- The main cross beam at the foot of a harvester's cutting header, one per machine, 300 a year.
- Datum: its left end, at the middle of the section.
- Side plates close both ends; their inner faces are 1,824 apart.
- A single arm of 90 x 90 box section holds the whole header. It has a wall of 5, leans back 37 degrees from upright, and its foot, sawn level, comes down on the top face at 522.
- Seven tubes of 34 diameter hang from the underside at a pitch of 300, the fourth at mid length.
- An angle sensor sits on the rear face at mid height, with two M6 screws at 673 and 711.
- Load: 530 kg of header and crop, spread evenly along the length, with its centre about 300 ahead. Allow double for bumps.
- Wet soil and straw.

The arm is far off centre, so 1,302 of the beam hangs out to its right. That part carries 378 kg, or 3.7 kN, which bends it by 2.4 kN m at the arm. The load also lies ahead of the beam and twists it by 1.1 kN m. A closed section resists both.

Box section of 80 x 80 x 6 with its rounded corners has a modulus of 37.3 cm³: 64 MPa of bending, with 17 MPa of shear from the twist. Doubled for bumps, these are 128 and 34 MPa, which S235 carries.

The joint with the arm needs a wider top than the plain section has. The arm's slanted foot is 112 long on a face of 80, so its front and rear walls would miss the beam. Only its two side walls would stand on it, 5 thick and at best 80 long: between its rounded corners the face is flat over only 56, and weld would have to fill the rest. The whole load of 5.2 kN lies 300 ahead of the foot and 390 to its right: 1.56 and 2.03 kN m, or at least 146 and 60 MPa in those walls. Doubled, that would be 412 MPa or more, and S235 yields at 235. So two flat bars of 110 x 50 x 25 are welded to the front and rear faces at 522, flush with the top, and carry the arm's other two walls. They reach about 9 past the foot on every side, which leaves room for its weld. Their own top seams fill the beam's rounded corners and are ground flush. The whole foot then bears, with less than 130 MPa.

The flat faces let the tubes and the side plates be welded on without shaped joints. The beam is sawn square to 1,824 to fit between the plates. Two M6 threads are tapped straight into the rear wall; six turns hold a light sensor.

The model, in build123d:

```python
"""Toe beam. It stands on its left end, with the datum at the origin: z runs to the right end, x to the rear and y down."""

from functools import cache
from typing import NamedTuple
from build123d import *

X, Y, Z = Vector(1, 0, 0), Vector(0, 1, 0), Vector(0, 0, 1)
HERE = Location()
SIDES = (-1, 1)  # left, right
CUT = Mode.SUBTRACT
PITCH = {3: 0.5, 4: 0.7, 5: 0.8, 6: 1, 8: 1.25, 10: 1.5, 12: 1.75, 16: 2, 20: 2.5}


def along(point, way, across=None):
    """A place whose z axis points the given way."""
    way = Vector(way).normalized()
    across = across or (X if abs(way.X) < 1e-6 else Y if abs(way.Y) < 1e-6 else Z.cross(way))
    return Location(Plane(point, x_dir=across, z_dir=way))


def at_y(xz, y):
    x, z = tuple(xz)[:2]
    return Vector(x, y, z)


def span(x0, x1, y0, y1, corner=0):
    return [(x0, y0, corner), (x1, y0, corner), (x1, y1, corner), (x0, y1, corner)]


class Bar(NamedTuple):
    """A length of stock from start to end. size: (w, h, wall) of a box section or (d, wall) of a tube; cuts: normals of slanted ends."""

    start: tuple
    end: tuple
    size: tuple
    cuts: tuple = (None, None)
    across: Vector = None

    @property
    def place(self):
        return along(self.start, Vector(self.end) - Vector(self.start), self.across)

    @property
    def length(self):
        return (Vector(self.end) - Vector(self.start)).length


class Screws(NamedTuple):
    """Screws of one size that go in the same way; seats lie under their heads, in each of the given frames."""

    size: int
    length: float
    way: Vector
    seats: list
    frames: list = [HERE]

    @property
    def places(self):
        return [frame * along(seat, -Vector(self.way)) for frame in self.frames for seat in self.seats]

    def sunk(self, grip):
        return [place * Pos(0, 0, -grip) for place in self.places]

    def nuts(self, grip):
        return [place * Pos(0, 0, -grip) * Rot(180, 0, 0) for place in self.places]


def grip(x, z, width=90, height=28):
    return span(x - width / 2, x + width / 2, z - height / 2, z + height / 2, 10)


HEADER_PIVOT = (130, 1150)
HEADER_RAISED = 9
HEADER_Y = -200
HEADER = Pos(at_y(HEADER_PIVOT, 0)) * Rot(0, HEADER_RAISED, 0)
HEADER_HALF = 912
TOE_BEAM = Bar(*((-680, HEADER_Y + s * HEADER_HALF, -950) for s in SIDES), (80, 80, 6))
TILT_SEATS = [(s * 19, 0, 5) for s in SIDES]
HEADER_TILT = Screws(6, 16, -Z, TILT_SEATS, [HEADER * along((TOE_BEAM.start[0] + 40, -420, TOE_BEAM.start[2]), X)])
ARM_AT, FOOT_BAR = 522, (25, 50, 110)  # the middle of the arm's foot, and the flat bars that carry its front and rear walls


def outline(points):
    """A flat face through (x, y) corners; a third number rounds that corner."""
    face = Face(Wire.make_polygon([p[:2] for p in points]))
    for radius in {p[2] for p in points if len(p) > 2 and p[2]}:
        spots = [Vector(p[:2]) for p in points if p[2:] == (radius,)]
        face = face.fillet_2d(radius, [v for v in face.vertices() if any((Vector(v) - s).length < 1e-4 for s in spots)])
    return face


def stock(bar):
    """A sawn box section, tube or rod along z."""
    *size, wall = bar.size
    if len(size) == 2:
        w, h = size[0] / 2, size[1] / 2
        face = outline(span(-w, w, -h, h, 2 * wall))
        face = Face(face.outer_wire(), [outline(span(wall - w, w - wall, wall - h, h - wall, wall)).outer_wire()]) if wall else face
    else:
        face = Face(Wire.make_circle(size[0] / 2), [Wire.make_circle(size[0] / 2 - wall)] if wall else [])
    extra = [2 * max(size) if normal else 0 for normal in bar.cuts]
    extrude(Pos(0, 0, -extra[0]) * face, amount=bar.length + sum(extra), dir=Z)
    for z, normal, keep in zip((0, bar.length), bar.cuts, (Keep.TOP, Keep.BOTTOM)):
        if normal:
            own = Plane(bar.place)
            normal = Vector([Vector(normal).dot(axis) for axis in (own.x_dir, own.y_dir, own.z_dir)])
            split(bisect_by=Plane((0, 0, z), z_dir=normal if normal.Z > 0 else -normal), keep=keep)


def tapped_holes(screws, at=HERE):
    """Threads at their major diameter, two pitches past the screw's tip, with the core hole two pitches deeper."""
    pitch = PITCH[screws.size]
    for d, depth in ((screws.size, screws.length + 2 * pitch), (screws.size - pitch, screws.length + 4 * pitch)):
        add([at.inverse() * p * Solid.make_cylinder(d / 2, depth, Plane((0, 0, 0), X, -Z)) for p in screws.places], mode=CUT)


@cache
def make_toe_beam():
    with BuildPart() as piece:
        stock(TOE_BEAM)
        w, h, corner = TOE_BEAM.size[0] / 2, TOE_BEAM.size[1] / 2, 2 * TOE_BEAM.size[2]
        thickness, height, length = FOOT_BAR
        section = [(w - corner, -h), (w + thickness, -h), (w + thickness, height - h), (w, height - h), (w, corner - h)]  # with the top seam, which fills the beam's rounded corner
        for s in SIDES:
            extrude(Pos(0, 0, ARM_AT - length / 2) * outline([(s * x, y) for x, y in section][::s]), amount=length, dir=Z)
        tapped_holes(HEADER_TILT, HEADER * TOE_BEAM.place)
    return piece.part


result = make_toe_beam()
```
